Please design the post that holds a rope pulley at the head end of a Pilates reformer. There are two per machine, 3,000 a year.

Heights are from the post's foot, which stands on a flat floor inside the frame. A socket with a 25.9 mm bore guides it up to a rim at 69.8 mm. A 6 mm cross pin at 64.8 mm, square to the machine's length, drops into a slot in the socket and stops the post from turning. The pulley's M8 bolt lies parallel to that pin at 380.8 mm. The ropes pull there with 600 N, along the machine and 13.5 degrees below level. An accessory bolt, M8, goes 36 mm lower and points along the machine.

A threaded plug, turned to suit your bore, is welded into the foot for a clamping knob, and a push-in cap closes the top. Users lift the post out by hand.

The post is a cantilever. Level pull is 600 x cos 13.5° = 583 N, acting 311 mm above the socket's rim, so the rim sees 181 Nm.

Stock tube of 25.4 mm slides into the 25.9 mm bore. With a 2.5 mm wall its section modulus is 939 mm³ and the stress 193 MPa. S235 would leave little in hand, so the tube is S355, with a factor of 1.8. It stays light to lift out and leaves a bore for plug and cap.

It is sawn to 392.8 mm, which leaves 7.9 mm of metal above the pulley bolt's hole. The pin's hole lies just below the rim, where bending is greatest, but it runs crosswise and so cuts the tube at its neutral axis. The accessory hole does cut the stressed faces, yet only 36 mm below the load, where the moment is small. Both bolt holes are 8.2 mm. After the plug is welded in, the post is powder coated.

The part in OpenSCAD (millimetres):

```openscad
// Riser.

$fn = 96;

LEG_WALL = 3;
CROSS_TOP = 112;
HEAD_CROSS_H = 50.8;
RISER_D = 25.4;
RISER_WALL = 2.5;
RISER_TOP = 457;
RISER_Z = CROSS_TOP - HEAD_CROSS_H + LEG_WALL;
KEY_D = 6;
KEY_Z = 129;
RISER_SPARE_Z = 409;  // hole for accessories
PULLEY_Z = 445;

module round_tube(d, wall, length) {
    linear_extrude(height = length)
        difference() {
            circle(d = d);
            circle(r = d / 2 - wall);
        }
}

// A cutter right across the riser, along Y.
module cross_pin(z, r) {
    translate([0, 0, z - RISER_Z])
        rotate([90, 0, 0])
            cylinder(h = 2 * RISER_D, r = r, center = true);
}

module riser() {
    difference() {
        round_tube(RISER_D, RISER_WALL, RISER_TOP - RISER_Z);
        cross_pin(PULLEY_Z, 4.1);
        cross_pin(KEY_Z, KEY_D / 2);
        rotate([0, 0, 90]) cross_pin(RISER_SPARE_Z, 4.1);
    }
}

riser();
```
